Design a spring that keeps a copper contact jaw gripping its 12.7 mm round bus bar after years of heat have relaxed the copper. The jaw is a U of 1.6 mm sheet, 16 mm high and 16.9 mm wide at its base, whose corners have an outside radius of 3.2 mm; measured from the middle of the base's outer face, its arms touch the bar 31.5 to 36 mm away, where their outer faces are 13.9 mm apart before the bar spreads each by 1 mm. The base has a 3.1 mm hole 2.5 mm above the middle, and a 7 mm wide tab leaves it away from the bar, below a line 4 mm under the middle. Jaw and spring float together, 1 mm to each side and 2.5 mm upward, in an insulating pocket at least 23.4 mm wide and 18.5 mm high. The jaw carries 30 A in 40 °C air, and each unit has three, which makes 9,000 springs a year.

Copper loses its spring force when it stays hot, so a steel U behind the jaw's arms supplies force that lasts. Hard 301 strip keeps its temper at these temperatures and does not rust. At 9,000 a year it is stamped and formed in a die.

The arms press 33.5 mm from the base, within the jaw's contact length, and flare outward beyond that point so that a rounded bend touches the copper. Strip of 14 x 0.8 mm gives each arm up to 9 N per mm (3 x 190,000 x 0.6 / 33.5³). The bar's 1 mm of spread adds up to some 200 MPa of bending, which is low for hard strip.

The base is wider than the jaw's, so the arms stand clear of the copper until they reach the contact. The bends at their roots have an inside radius of 4 mm, which leaves 11.1 mm of flat for the jaw's 10.5 mm and clears its corners. At 4.8 mm they would leave 9.4 mm and overlap the corners by 0.1 mm. Riveted down flat, the base would then swing each arm out by some 0.6 mm at the contact, over half of the 1 mm that the bar gives it. A notch 7.6 mm wide lets the jaw's tab through, and a 3.1 mm hole takes the rivet that holds both together.

CAD program (FreeCAD, mm):

```python
"""Jaw spring. A steel U, riveted to the jaw, that backs its arms up at the contact, where heat would relax the copper"""

import FreeCAD as App
import Part
from FreeCAD import Vector
from math import atan2, cos, degrees, radians, sin, tan


def mirrored(*half):
    return *[(-p[0], *p[1:]) for p in half[::-1]], *half


def radial(r, angle, about=(0, 0)):
    return about[0] + r * cos(radians(angle)), about[1] + r * sin(radians(angle))


def heading(p, q):
    return degrees(atan2(q[1] - p[1], q[0] - p[0]))


CLIP_T = 0.8
RIVET_HOLE = 3.1
BUS = 12.7
JAW_T = 1.6
JAW_GAP = BUS - 2
JAW_WAIST = (31.5, 36)
JAW_TAB, JAW_TAB_ROOT, JAW_RIVET = (7, 17), -4, (0, 2.5)  # the tab's width and length; z; x, z
BACKUP_HALF, BACKUP_ROOT, BACKUP_TIP = 7, 10.4, (8.4, 39)  # the jaw's steel spring


def outline(*points):
    """A polygon; a third number rounds that corner."""
    corners = [Vector(p[0], p[1], 0) for p in points]
    starts, ends, arcs = [], [], []
    for i, p in enumerate(points):
        corner = corners[i]
        if len(p) > 2:
            u = (corners[i - 1] - corner).normalize()
            v = (corners[(i + 1) % len(corners)] - corner).normalize()
            half = u.getAngle(v) / 2
            start, end = corner + u * (p[2] / tan(half)), corner + v * (p[2] / tan(half))
            middle = corner + (u + v).normalize() * (p[2] / sin(half) - p[2])
            arcs.append(Part.Arc(start, middle, end).toShape())
        else:
            start = end = corner
            arcs.append(None)
        starts.append(start)
        ends.append(end)
    edges = []
    for i, arc in enumerate(arcs):
        edges.append(Part.LineSegment(ends[i - 1], starts[i]).toShape())
        if arc:
            edges.append(arc)
    return Part.Face(Part.Wire(edges))


def bent(t, *path, r=None):
    """The section of a sheet along its middle line, bent with an inside radius of r (one thickness)."""
    r, left, right = r or t, [], []
    ways = [heading(p, q) for p, q in zip(path, path[1:])]
    for p, a, b in zip(path, ways[:1] + ways, ways + ways[-1:]):
        bend = (b - a + 180) % 360 - 180
        for side, points in ((1, left), (-1, right)):
            corner = radial(t / 2 / cos(radians(bend / 2)), a + bend / 2 + 90 * side, p)
            points.append((*corner, r if bend * side > 0 else r + t) if abs(bend) > 0.01 else corner)
    return outline(*right, *left[::-1])


t, h, press, tab = CLIP_T, CLIP_T / 2, JAW_WAIST[0] + 2, JAW_TAB[0] / 2 + 0.3

# at 6 * t the root bends would ride on the jaw's corners
section = bent(t, *mirrored((BACKUP_ROOT, -h), (JAW_GAP / 2 + JAW_T + h - 0.2, press), BACKUP_TIP), r=5 * t)
section.translate(Vector(0, 0, -BACKUP_HALF))
spring = section.extrude(Vector(0, 0, 2 * BACKUP_HALF))

notch = Part.makeBox(2 * tab, t, JAW_TAB_ROOT + BACKUP_HALF, Vector(-tab, -t, -BACKUP_HALF))
rivet = Part.makeCylinder(RIVET_HOLE / 2, t, Vector(JAW_RIVET[0], -t, JAW_RIVET[1]), Vector(0, 1, 0))

result = spring.cut(notch).cut(rivet)
Part.show(result)
```
